Front cover for a one-hand repeater pipette, 20,000 a year. It closes a 33 mm wide shell from 20 mm height up to a 33 mm dial centred at 183.5 mm. Heights are from the foot, depths from the seam.

- Six 2.2 mm screws come from the shell and end 5.5 mm in front of the seam: ±12.3 mm at 30; ±11.3 mm at 102.3 and 155. Around the lowest and highest pairs the shell has sockets, 4.75 mm wide and 1.7 mm deep.
- Filling lever: neck 8.1 mm wide, from 40 to 51.5 mm high, rising 51 mm with the slide.
- Tip clamp on the same slide: 15 mm wide, web top at 27 mm. It swings out at the bottom and must be barred after 9 mm of rise.
- Two 3.2 mm spring fingers at ±7.1 mm rub 6 mm in front of the seam. They must latch at the bottom, noses at 39 mm.
- Dosing lever: pivot 25 mm behind the seam at 127 mm. Its paddle, 18.8 × 7.6 mm, needs stops at ±7.5°; its shield has 36.5 mm radius. The thumb pushes 30 N at 51 mm radius.
- Bridge, which carries that pivot: the middle screws pass through it, and its cups reach 3 mm in front of the seam around 4.6 mm bosses. Its two cheeks, from 8.3 to 10.3 mm off centre, end at the seam and need backing at their top, 147 mm high.
- Tongue, a 10 mm wide strip that the dial shifts 4 mm up and down: its front runs 0.9 mm behind the seam. It needs guiding at the dial's lower edge and at 146 mm.
- Slot plate, which bears the two fingers: 9.6 mm wide, 5.3 mm in front of the seam. It rises with the slide and must stay over the filling lever's slot.

It is wiped with isopropanol.

One opening does two jobs here. Up to 36 mm height it is 18 mm wide, so the 15 mm clamp can swing out. Above that it is an 8.5 mm slot for the filling lever. After 9 mm of rise the top of the clamp's web, at 27 + 9 = 36 mm, reaches the slot's shoulders. From there on it catches behind them, and the clamp cannot open.

The dosing window's ends copy the paddle's flanks at ±7.5°, so the paddle lands flat. If the lever runs idle, an end takes 30 × 51 / 38 = 40 N on about 17 × 2 mm, or 1.2 MPa. That is little for ABS. Behind the window the wall is hollowed to 36.8 mm radius, 0.3 mm clear of the shield.

The latch notches are 0.75 mm deep and leave 1.75 mm of the 2.5 mm face.

I mould it with a front-to-back pull and no side cores. The screw holes are blind, so wiping fluid finds no way in there. Spigots 1.5 mm long on the lowest and highest boss pairs locate the cover in the shell.

The part in FreeCAD (millimetres):

```python
"""Cover."""

import math

import FreeCAD as App
import Part
from FreeCAD import Vector

LENGTH, WIDTH, FRONT = 200, 33, 8.5
HALF, WALL, DRAFT = WIDTH / 2, 2, 0.75
SLOPE = math.tan(math.radians(DRAFT))
COVER_Z, COVE_R, SEAM_GAP, HORN_Z = 20, 5, 0.2, 174
COVER_X = 6  # inside of the cover's face
HUMP_X, HUMP_R = 14.2, 47
SLOT_W, SLOT_TOP, SHOULDER_Z, CHANNEL_W = 8.5, 104, 36, 18
WINDOW_W, BEVEL = 19.4, 0.7
PILOT_D = 1.8
LOW_SCREW, MID_SCREW, TOP_SCREW = (12.3, 30), (11.3, 102.3), (11.3, 155)  # y, z
SCREWS = [(s * y, z) for y, z in (LOW_SCREW, MID_SCREW, TOP_SCREW) for s in (-1, 1)]
COVER_BOSS_D = 4.6
SPIGOT = 1.5
DIAL_Z = LENGTH - HALF
PIVOT_X = -25
PIVOT_Z = 127
SWING = 15
PADDLE_T = 7.6
LEVER_L = 58
SHIELD_R = 36.5
PADDLE_SIDE = [(SHIELD_R - 1.5, -PADDLE_T / 2), (LEVER_L, -3.2), (LEVER_L, 2), (SHIELD_R - 1.5, PADDLE_T / 2)]
RACK_X = -3.1
NOSE_H = 1.2
LEAF_T = 0.3
TONGUE_X = RACK_X + 0.15
TONGUE_W = 10
RAMP_H = NOSE_H + 0.55  # the tongue is bent so far forward on its way up to the dial
BLOCK_X = 5
CHEEK_TOP = 147
PLATE_W = 9.6
FINGER_Y = 7.1
FINGER_W = 3.2
FINGER_NOSE = 39
FINGER_NOTCH = [(COVER_X, FINGER_NOSE + 1.1), (COVER_X + 0.75, FINGER_NOSE + 0.15), (COVER_X + 0.75, FINGER_NOSE - 0.7), (COVER_X, FINGER_NOSE - 1.8)]
X_DIR = Vector(1, 0, 0)


def wedge(width, widest, back, front):
    """A tall prism that gives side faces their draft: it narrows both ways from x = widest."""
    side = [(x, width / 2 - SLOPE * abs(x - widest)) for x in sorted({back, widest, front})]
    points = [Vector(x, -y, -1.1 * LENGTH) for x, y in side]
    points += [Vector(x, y, -1.1 * LENGTH) for x, y in side[::-1]]
    return Part.Face(Part.makePolygon(points + points[:1])).extrude(Vector(0, 0, 2.2 * LENGTH))


def humped(back, front, back_z, front_z, hump_x, hump_r):
    """A prism along y whose front bulges in an arc; back_z and front_z are (low, high)."""
    rise = math.sqrt(hump_r**2 - (front - hump_x + hump_r) ** 2)
    low = Vector(front, -WIDTH, PIVOT_Z - rise)
    high = Vector(front, -WIDTH, PIVOT_Z + rise)
    arc = Part.Arc(low, Vector(hump_x, -WIDTH, PIVOT_Z), high).toShape()
    rest = Part.makePolygon([
        high,
        Vector(front, -WIDTH, front_z[1]),
        Vector(back, -WIDTH, back_z[1]),
        Vector(back, -WIDTH, back_z[0]),
        Vector(front, -WIDTH, front_z[0]),
        low,
    ])
    return Part.Face(Part.Wire([arc] + rest.Edges)).extrude(Vector(0, 2 * WIDTH, 0))


def block(x, length, y, z, width, height, slope=SLOPE):
    """A drafted block from x along the x axis, centred on y and z; it widens by slope."""
    ends = []
    for run in (0, length):
        w, h = width / 2 + slope * abs(run), height / 2 + slope * abs(run)
        points = [Vector(x + run, y + i * w, z + j * h) for i, j in ((-1, -1), (1, -1), (1, 1), (-1, 1))]
        ends.append(Part.makePolygon(points + points[:1]))
    return Part.makeLoft(ends, True, True)


def boss(y, z):
    """A drafted screw boss that runs out into the side wall."""
    out = 1 if y > 0 else -1
    far = y + 3 * out
    ends = []
    for run in (0, 12):
        x, r = run - 3, COVER_BOSS_D / 2 + SLOPE * run
        a, b = Vector(x, y, z - r), Vector(x, far, z - r)
        c, d = Vector(x, far, z + r), Vector(x, y, z + r)
        ends.append(Part.Wire([
            Part.LineSegment(a, b).toShape(),
            Part.Arc(b, Vector(x, far + out * r, z), c).toShape(),
            Part.LineSegment(c, d).toShape(),
            Part.Arc(d, Vector(x, y - out * r, z), a).toShape(),
        ]))
    return Part.makeLoft(ends, True, True)


inner_r = SHIELD_R + 0.3
room = humped(-2, COVER_X, (COVER_Z + WALL, HORN_Z), (COVER_Z + WALL, HORN_Z), PIVOT_X + inner_r, inner_r)
room = room.common(wedge(WIDTH - 2 * WALL, 0, -3, 20))
kept = [Part.makeCone(HALF + 2, HALF + 2 + 12 * SLOPE, 12, Vector(-3, 0, DIAL_Z), X_DIR)]
for s in (-1, 1):
    kept.append(block(-3, 12, s * (CHANNEL_W + 1) / 2, SHOULDER_Z - 0.3 - (SHOULDER_Z - COVER_Z) / 2, 2, SHOULDER_Z - COVER_Z))
    # ribs that back the bridge's cheeks
    kept.append(block(-3, 12, s * (WIDTH - 10) / 2, CHEEK_TOP - 0.7, WIDTH - TONGUE_W - 10.4, 1.3))
kept += [block(-3, 12, 0, z, WIDTH, 8) for z in (COVER_Z + 2, HORN_Z)]
kept += [boss(y, z) for y, z in SCREWS]
for shape in kept:
    room = room.cut(shape)

low_z = COVER_Z + SEAM_GAP
cover = humped(0, FRONT, (low_z, HORN_Z + FRONT * SLOPE), (low_z + FRONT * SLOPE, HORN_Z), HUMP_X, HUMP_R)
across = [e for e in cover.Edges if abs(e.CenterOfMass.y) < 0.01]
hump_ends = [e for e in across if abs(e.CenterOfMass.x - FRONT) < 0.01 and 50 < e.CenterOfMass.z < 160]
cover = cover.makeFillet(6, hump_ends)
cove = [e for e in cover.Edges if e.CenterOfMass.distanceToPoint(Vector(0, 0, low_z)) < 0.01]
cover = cover.makeFillet(COVE_R, cove)
cover = cover.common(wedge(WIDTH, 0, -1, 20)).removeSplitter()
rims = [e for e in cover.Edges if abs(e.CenterOfMass.y) > 10 and min(v.X for v in e.Vertexes) > FRONT - 0.1]
cover = cover.makeFillet(1, rims)

cover = cover.cut(Part.makeCone(HALF + 0.3, HALF + 0.3 + 10 * SLOPE, 10, Vector(0, 0, DIAL_Z), X_DIR))
cover = cover.cut(Part.makeCone(HALF + 0.3, HALF + 1.3, 1, Vector(FRONT - BEVEL - 0.1, 0, DIAL_Z), X_DIR))
cover = cover.cut(room)
# the clamp opens only below the slot's shoulders
cover = cover.cut(block(0, 10, 0, SHOULDER_Z - 10, CHANNEL_W, 20))
slot_h = SLOT_TOP - SHOULDER_Z + 2
cover = cover.cut(block(5, 6, 0, SLOT_TOP - slot_h / 2, SLOT_W, slot_h))

# the paddle lands flat on the window's ends
points = []
for x, z in PADDLE_SIDE:
    swing = App.Rotation(Vector(0, -1, 0), SWING / 2 * (1 if z > 0 else -1))
    points.append(Vector(PIVOT_X, -HALF, PIVOT_Z) + swing.multVec(Vector(x, 0, z)))
window = Part.Face(Part.makePolygon(points + points[:1])).extrude(Vector(0, WIDTH, 0))
cover = cover.cut(window.common(wedge(WINDOW_W + 22 * SLOPE, 20, 0, 20))).removeSplitter()
window_rim = [e for e in cover.Edges if abs(e.CenterOfMass.y) < 10 and e.CenterOfMass.x > HUMP_X - 1.5]
cover = cover.makeChamfer(BEVEL, window_rim)

# index dot
cover = cover.cut(Part.makeSphere(1.2, Vector(FRONT + 0.8, 0, DIAL_Z - HALF - 2.5)))

# spigots
for y, z in SCREWS[:2] + SCREWS[4:]:
    spigot = Part.makeCone(COVER_BOSS_D / 2, COVER_BOSS_D / 2 - SPIGOT * SLOPE, SPIGOT, Vector(0, y, z), -X_DIR)
    tip = [e for e in spigot.Edges if e.CenterOfMass.x < 0.01 - SPIGOT]
    cover = cover.fuse(spigot.makeChamfer(0.4, tip))

# the tongue runs in two notches
depth = 2.2
ring = Part.makeCone(HALF + 1.7 - depth * SLOPE, HALF + 1.7, depth, Vector(-depth, 0, DIAL_Z), X_DIR)
ring = ring.cut(Part.makeCone(HALF + 0.4 + depth * SLOPE, HALF + 0.4, depth, Vector(-depth, 0, DIAL_Z), X_DIR))
cover = cover.fuse(ring.common(block(0, -depth, 0, DIAL_Z - HALF, TONGUE_W + 4, 6, -SLOPE)))
for s in (-1, 1):
    cover = cover.fuse(block(0, -depth, s * (TONGUE_W + 2.2) / 2, CHEEK_TOP - 0.7, 1.8, 1.3, -SLOPE))
cover = cover.removeSplitter()
notch_x = TONGUE_X + RAMP_H + LEAF_T + 0.15
cover = cover.cut(block(notch_x, -2, 0, DIAL_Z - HALF, TONGUE_W + 0.3, 6, math.tan(math.radians(10))))

# guides keep the slot plate over the slot
for s in (-1, 1):
    cover = cover.fuse(block(BLOCK_X, 2.5, s * (PLATE_W + 1.6) / 2, SLOT_TOP + 2.5, 1.3, 3.2))
cover = cover.removeSplitter()

# the plate's fingers drop in here at the slide's lowest place
finger_half = FINGER_W / 2 + 0.4
for y in (-FINGER_Y, FINGER_Y):
    points = [Vector(x, y - finger_half, z) for x, z in FINGER_NOTCH]
    cover = cover.cut(Part.Face(Part.makePolygon(points + points[:1])).extrude(Vector(0, 2 * finger_half, 0)))

pilot_r = PILOT_D / 2 - 0.05
for y, z in SCREWS:
    cover = cover.cut(Part.makeCone(pilot_r, pilot_r + 10 * math.tan(math.radians(0.5)), 10, Vector(FRONT - 1.7, y, z), -X_DIR))

result = cover.removeSplitter()
Part.show(result)
```
